Design the upright that joins a steered drive wheel's mount to its vertical slide. Sizes run from the steering axis (y toward the slide, x across) and from the floor. The mount is a 20 mm plate, 236 to 256 high, whose edge ends at y 115, with M10 threads at x ±22 and ±73. Two slide supports, 25 mm thick, start at heights 170 and 368 and at y 124, with M8 threads at the same x. An encoder post leans on the front face at y 112, up to 298 high. A fixed block, 274 to 355 high, begins at y 131, and the part moves ±10 mm past it. The wheel brings 1.86 kN upward at y 0, the slide's poles stand at y 156, and the wheel can push 600 N along y at the floor. Indoor use, 120 a year.

The load wants to bend this part between the mount and the upper support, while the fixed block limits it to y 131. A 15 mm plate of 6061-T6 fits from y 112 to 127 and leaves 4 mm of air.

Three grooves, each 3 mm deep, take the neighbours' edges: one in front for the mount, two behind for the supports. They are 0.2 mm wider than the plates, so the screws' grip carries the vertical load: four M10 at about 25 kN each, with a friction of 0.15, hold 15 kN. They also hold the wheel's moment at the mount's edge, 1,860 × 115 + 600 × 246 = 362 N m, which over half the edge's 20 mm pulls with 9 kN at each screw. The shoulders set the plates level to within 0.2 mm, and catch one that slips. The plate is milled from both sides for this.

The upper support pushes with (1,860 × 156 + 600 × 182.5) / 198 = 2.0 kN. At the mount's screws, 134.5 mm lower, that makes 271 N m. The section there is 12 mm thick and, less four 11 mm holes, 124 mm wide: 91 MPa, against a yield of roughly 250.

M10 screws enter from behind and M8 from the front, and at 168 mm width all four of each row fit. The M10 heads stand out to y 137, but their tops, at 254, stay 10 mm below the fixed block even at the top of the travel. The plate reaches just past both supports, from 165 to 397.

The part in CadQuery (millimetres):

```python
"""Back plate."""

import cadquery as cq

MOUNT_LOW, MOUNT_TOP, BACK_Y, BACK_T, BACK_HALF, GROOVE = 236, 256, 112, 15, 84, 3
SUPPORT_T = 25
SUPPORT_Z = (170, 368)
MOUNT_SCREW_X = (-73, -22, 22, 73)
THREADS = {3: (0.5, 3.4, 5.5, 5.7, 6.72, 2.5), 4: (0.7, 4.5, 7, 7.6, 8.96, 3), 5: (0.8, 5.5, 8.5, 9.5, 11.2, 4), 6: (1, 6.6, 10, 10.5, 13.44, 5),
           8: (1.25, 9, 13, 14, 17.92, 6), 10: (1.5, 11, 16, 17.5, 22.4, 8), 12: (1.75, 13.5, 18, 21, 26.88, 10)}


def groove(y, z0, z1):
    """A groove across the full width, from y to y + GROOVE."""
    return (
        cq.Workplane("XY", origin=(0, y, z0))
        .box(2 * BACK_HALF, GROOVE, z1 - z0, centered=(True, False, False))
    )


MOUNT_SCREWS = [(x, (MOUNT_LOW + MOUNT_TOP) / 2) for x in MOUNT_SCREW_X]
SUPPORT_SCREWS = [(x, z + SUPPORT_T / 2) for z in SUPPORT_Z for x in MOUNT_SCREW_X]

rear = BACK_Y + BACK_T
bottom, top = SUPPORT_Z[0] - 5, SUPPORT_Z[1] + SUPPORT_T + 4
front = cq.Workplane("XZ", origin=(0, BACK_Y, 0))

plate = (
    cq.Workplane("XY", origin=(0, BACK_Y, bottom))
    .box(2 * BACK_HALF, BACK_T, top - bottom, centered=(True, False, False))
    .edges("|Y")
    .fillet(3)
)
plate = plate.cut(groove(BACK_Y, MOUNT_LOW - 0.1, MOUNT_TOP + 0.1))
for z in SUPPORT_Z:
    plate = plate.cut(groove(rear - GROOVE, z - 0.1, z + SUPPORT_T + 0.1))

plate = plate.copyWorkplane(front).pushPoints(MOUNT_SCREWS).hole(THREADS[10][1])
plate = plate.copyWorkplane(front).pushPoints(SUPPORT_SCREWS).hole(THREADS[8][1])

result = plate
```
